Under the breaker, a flat slide is pushed 8 mm by the cubicle's earthing switch and brought back by a compression spring. I need the fixed end for that spring, standing on the tray's floor.

Let the spring's seat be x 0, with x away from the spring, and measure heights from the floor. The spring is 11.5 outside and 9.1 inside, with its axis at 17.5. The slide's prong, 7 wide and 3 thick, runs inside it and must pass right through your part with its full stroke. The floor is 2.5 thick and has two 5.5 holes at x 6, 10 either side of the axis, for M5 x 14 screws from below. Up to 36 high is free.

Allow for 60 N. Indoors, dry; 1,200 a year.

A small solid block is quicker here than a bent bracket, and stiffer. It is a 26 mm length of 30 by 12 bright flat bar in mild steel, drilled and tapped in a jig, then zinc-plated.

The prong measures 7.6 across its corners, so an 8.3 hole at height 17.5 lets it through. The hole is still smaller than the spring's inside, so the last coil has a full ring of steel to sit on.

At 12 thick, the block has its screws in the middle. The spring's 60 N at 17.5 high tips it with 1.05 N m; over 6 mm to the edge that pulls 175 N, shared by two M5 screws. Their threads are 14 deep and 11.5 of screw goes in. At 10 mm from the axis they pass beside the prong's hole with about 3.8 of steel between.

The part in CadQuery (millimetres):

```python
"""Spring abutment. Here x 0 is the middle of the block, so the spring's seat is at x -6; z is the height from the floor."""

from math import radians, tan
import cadquery as cq

SIDES = (-1, 1)
SHEET_T = 2.5
TRAY_Z = 5
FLOOR_Z = TRAY_Z + SHEET_T
SCREW_Z = 25
ABUTMENT_SCREW = 10
COUNTERSINK = 0.3
PITCH = {3: 0.5, 4: 0.7, 5: 0.8, 6: 1, 8: 1.25, 10: 1.5, 12: 1.75}
TAP_DRILL = {3: 2.5, 4: 3.3, 5: 4.2, 6: 5, 8: 6.8, 10: 8.5, 12: 10.2}


def tapped(d, length, point=140):
    """Blind thread up the z axis from the origin; the tap drill goes three pitches further."""
    r, core, floor = d / 2, TAP_DRILL[d] / 2, length + 3 * PITCH[d]
    return (
        cq.Workplane("XZ")
        .polyline([
            (0, 0),
            (r + COUNTERSINK, 0),
            (r, COUNTERSINK),
            (r, length),
            (core, length),
            (core, floor),
            (0, floor + core / tan(radians(point / 2))),
        ])
        .close()
        .revolve(360, (0, 0), (0, 1))
    )


result = cq.Workplane("XY").box(12, 30, 26, centered=(True, True, False))
result = result.cut(
    cq.Workplane("YZ").center(0, SCREW_Z - FLOOR_Z).circle(8.3 / 2).extrude(6, both=True)
)
for s in SIDES:
    result = result.cut(tapped(5, 14, point=118).translate((0, s * ABUTMENT_SCREW, 0)))
```
